This part carries one of the two coils of a 230 V pump motor: 5,000 turns of 0.063 mm enamelled wire at 115 V. Two go in each pump, 200,000 a year. It gets soldered beside, then cast in epoxy.

Datum is the coil's centre, x along the core leg. The leg is 5.5 mm wide. Its stack is 13.4 mm high, and 14.6 mm at worst. The second coil's centre is 13.3 mm away to one side, and the housing wall is 6.75 mm away on the other. The core's yoke begins at x 10.25 and its top is 7.4 mm up at most. There are 21.9 mm of length between the yoke and the rotor's well. The floor is 12.4 mm below centre.

Up to three knurled solder pins, 1.2 mm thick, sit 4 mm apart over the yoke, pointing along x.

Soldering heat next to the pins and mains voltage point to glass-filled, flame-retardant PBT.

The neighbouring coil and the wall allow 13.3 mm of width, so the cheeks are 13 mm wide. They are 22 mm high and 20.5 mm apart over their outsides. Between them lies a channel 18.5 mm long and about 2.5 mm deep. The copper itself takes 5,000 × 0.00312 = 15.6 mm² of those 46 mm², which leaves room for enamel, loose lay and tape.

The tunnel is 5.8 × 14.7 mm in the middle and widens by 0.8° toward both ends, because the two mould halves meet there. Two slides form the winding space, so the cheeks lean outward slightly too.

A 3 mm thick block over the yoke takes the pins in holes 0.01 mm under size. All bobbins have three holes, so one mould serves both coils. There is no slot for the starting wire, which must be taped where it runs up the cheek.

The model, in OpenSCAD:

```openscad
/* Bobbin. */

$fn = 96;

DRAFT = 0.8;
PLAY = 0.15;
SHEETS = 22;
SHEET_T = 0.61;
STACK_PLAY = 1.3;  // the play takes strip 0.04 over size
LEG_W = 5.5;
BOBBIN_L = 20.5;
BOBBIN_W = 13;
BOBBIN_H = 22;
BOBBIN_WALL = 0.95;
CHEEK_T = 1;
BLOCK = [3, 12, 3.2];
PIN_D = 1.2;
PIN_PITCH = 4;
PIN_GRIP = 0.005;
SLOPE = tan(DRAFT);
STACK_H = SHEETS * SHEET_T;
TUNNEL = [for (size = [LEG_W + 2 * PLAY, STACK_H + STACK_PLAY]) size + BOBBIN_L * SLOPE];
TUBE = [for (size = TUNNEL) size + 2 * BOBBIN_WALL];
PIN_X = BOBBIN_L / 2;
PIN_Z = BOBBIN_H / 2 - BLOCK[2] / 2;
eps = 0.01;

// Narrows from both mouths to the middle, where the halves overlap
module bobbin_tunnel() {
    mouth = [for (size = TUNNEL) size + 2 * eps * SLOPE];
    depth = BOBBIN_L / 2 + 2 * eps;
    for (side = [0, 1])
        mirror([side, 0, 0])
            translate([-BOBBIN_L / 2 - eps, 0, 0])
                rotate([90, 0, 90])
                    linear_extrude(height = depth, scale = [for (size = mouth) 1 - 2 * depth * SLOPE / size])
                        square(mouth, center = true);
}

module bobbin_cheeks() {
    end = BOBBIN_L / 2;
    inner = end - CHEEK_T;
    rim = inner + BOBBIN_W / 2 * SLOPE;
    for (side = [0, 1])
        mirror([side, 0, 0])
            linear_extrude(height = BOBBIN_H, center = true)
                polygon([
                    [end, -BOBBIN_W / 2],
                    [end, BOBBIN_W / 2],
                    [rim, BOBBIN_W / 2],
                    [inner, 0],
                    [rim, -BOBBIN_W / 2]
                ]);
}

// Tallest at the parting line, drafted to both sides
module bobbin_tube() {
    y = TUBE[0] / 2;
    z = TUBE[1] / 2;
    z_side = z - y * SLOPE;
    rotate([90, 0, 90])
        linear_extrude(height = BOBBIN_L - CHEEK_T, center = true)
            polygon([[y, -z_side], [y, z_side], [0, z], [-y, z_side], [-y, -z_side], [0, -z]]);
}

module bobbin_blank() {
    bobbin_cheeks();
    bobbin_tube();
    // pin block, sunk into the cheek by eps
    translate([PIN_X + (BLOCK[0] - eps) / 2, 0, PIN_Z])
        cube([BLOCK[0] + eps, BLOCK[1], BLOCK[2]], center = true);
}

module pin_holes() {
    for (side = [-1, 0, 1])
        translate([PIN_X, side * PIN_PITCH, PIN_Z])
            rotate([0, 90, 0])
                cylinder(h = BLOCK[0] + eps, r = PIN_D / 2 - PIN_GRIP);
}

module bobbin() {
    difference() {
        bobbin_blank();
        bobbin_tunnel();
        pin_holes();
    }
}

bobbin();
```
